The open back of a simulator's cockpit tub needs a wall, with a hoop above it that a driver can hold while getting in. The tub is welded from 4 mm aluminium, 660 mm wide outside, with side walls that end 610 mm above its underside. Behind the seat, centred at 370 mm height, a hand and tools must reach the harness and cables. A round cover of Ø240 mm closes that access, held by four M6 screws on a 215 mm circle. The hoop should reach at least 850 mm. It sees a steadying pull of 300 N, forward or back, at its top. There is no crash load, as the cabin cannot roll over. Two a year.

Wall and hoop are cut as one piece from 12 mm 6061-T6 plate. A separate tube hoop would need bending, fitting and two more welds for two cockpits a year.

The wall is 660 mm wide and 614 mm high. It covers the tub's end, except for up to 36 mm at the top of the side walls, where its shoulders round off with a 40 mm radius.

The hoop rises to 889 mm and tapers from 260 mm at its foot. The top bar is 34 mm high. The sides are narrowest just above the bottom of the hoop's opening, at 692 mm, with 21.1 mm each. There the pull gives 300 × 197 = 59 N m on two sections of 488 mm³, their rounded edges allowed for, or 61 MPa. That suits a handhold and nothing heavier.

Square cut edges would be too sharp for a hand that pulls on the hoop, rests on the wall's top or reaches through the access hole. So a rounding cutter runs along the hoop, inside and out, and the wall's top, shoulders and sides, and leaves a 2 mm radius on both faces. The inner corners at the hoop's foot and at the bottom of its opening have an 8 mm radius, so that the cutter gets round them. Down the sides, the rounding leaves a groove for the weld to the tub. The access hole's edges have a 0.3 mm chamfer.

The access hole is Ø190 mm, so the cover overlaps it by 25 mm, and the M6 threads are tapped in the plate.

CAD program (FreeCAD, mm):

```python
"""Rear bulkhead. It closes the tub behind the seat and ends in a hoop to hold on to, which is no roll bar.

It is drawn flat: x runs across the tub from its middle, y up from its underside, and z through the plate from mid-thickness.
"""

import math
import FreeCAD as App
import Part
from FreeCAD import Vector


class Bolts:
    """A circle of screws."""

    def __init__(self, pcd, count, m, start=30):
        self.pcd, self.count, self.m, self.start = pcd, count, m, start

    @property
    def spots(self):
        return [polar(self.pcd / 2, self.start + 360 * k / self.count) for k in range(self.count)]


def polar(radius, angle):
    return radius * math.cos(math.radians(angle)), radius * math.sin(math.radians(angle))


EDGE_BREAK = 0.3  # the chamfer on the access hole's edges
ROUND_R, NOTCH_R = 2, 8  # the rounding of hoop and wall, and the inner corners that let its cutter pass
TUB_W = 660
TUB_T = 4
TUB_REAR = -780
TUB_DASH = 320
TUB_NOSE = 1000
TUB_SIDE = [(TUB_REAR, 610), (-450, 610), (-270, 520), (150, 520), (TUB_DASH, 440), (TUB_NOSE, 440)]
BULKHEAD_T = 12
ROLL_W, ROLL_H, ROLL_BAR, ACCESS_D, ACCESS_Z, ACCESS_COVER_D = 220, 275, 34, 190, 370, 240
ACCESS_BOLTS = Bolts((ACCESS_D + ACCESS_COVER_D) / 2, 4, 6, 45)
FLOOR_R = 20


def outline(corners):
    """A closed wire around corners given as (x, y, radius)."""
    points = [Vector(x, y, 0) for x, y, radius in corners]
    edges, ends = [], []
    for k, point in enumerate(points):
        radius = corners[k][2]
        back = (points[k - 1] - point).normalize()
        ahead = (points[(k + 1) % len(points)] - point).normalize()
        half = back.getAngle(ahead) / 2
        reach = radius / math.tan(half)
        start, end = point + back * reach, point + ahead * reach
        if radius:
            middle = point + (back + ahead).normalize() * (radius / math.sin(half) - radius)
            edges.append(Part.Arc(start, middle, end).toShape())
        ends.append((start, end))
    for k in range(len(ends)):
        edges.append(Part.LineSegment(ends[k - 1][1], ends[k][0]).toShape())
    return Part.Wire(Part.sortEdges(edges)[0])


def plate(wire, thickness):
    """A flat piece, half of its thickness to each side of its plane."""
    face = Part.Face(wire)
    face.translate(Vector(0, 0, -thickness / 2))
    return face.extrude(Vector(0, 0, thickness))


def drill(x, y, diameter):
    return Part.makeCylinder(diameter / 2, BULKHEAD_T + 2, Vector(x, y, -BULKHEAD_T / 2 - 1))


top = TUB_SIDE[0][1] + TUB_T

# The wall with round shoulders, and the hoop, whose sides start 1 below the wall's top
foot = ROLL_W / 2 + 20 - (ROLL_W / 2 + 20 - ROLL_W / 3) / (ROLL_H + 1)
wall = outline([
    (-TUB_W / 2, 0, 0),
    (TUB_W / 2, 0, 0),
    (TUB_W / 2, top, 2 * FLOOR_R),
    (foot, top, NOTCH_R),
    (ROLL_W / 3, top + ROLL_H, ROLL_W / 3),
    (-ROLL_W / 3, top + ROLL_H, ROLL_W / 3),
    (-foot, top, NOTCH_R),
    (-TUB_W / 2, top, 2 * FLOOR_R),
])

# The hoop's opening
sill = ROLL_W / 2 + 20 - ROLL_BAR
bow = ROLL_W / 3 - ROLL_BAR
opening = outline([
    (-sill, top + 2 * ROLL_BAR, NOTCH_R),
    (sill, top + 2 * ROLL_BAR, NOTCH_R),
    (bow, top + ROLL_H - ROLL_BAR, bow),
    (-bow, top + ROLL_H - ROLL_BAR, bow),
])

holes = [plate(opening, BULKHEAD_T + 2), drill(0, ACCESS_Z, ACCESS_D)]
holes += [drill(x, ACCESS_Z + y, ACCESS_BOLTS.m) for x, y in ACCESS_BOLTS.spots]
part = plate(wall, BULKHEAD_T).cut(holes)

# The hoop, inside and out, and the wall's top, shoulders and sides; the bottom edge stays square
part = part.makeFillet(ROUND_R, [e for e in part.Edges
                                 if e.BoundBox.ZLength < 1 and e.BoundBox.YMax > ACCESS_Z + ACCESS_D])
# The access hole
part = part.makeChamfer(EDGE_BREAK, [e for e in part.Edges
                                     if type(e.Curve) is Part.Circle
                                     and abs(e.Curve.Radius - ACCESS_D / 2) < 0.01
                                     and abs(e.Curve.Center.y - ACCESS_Z) < 1])

result = part
Part.show(result)
```
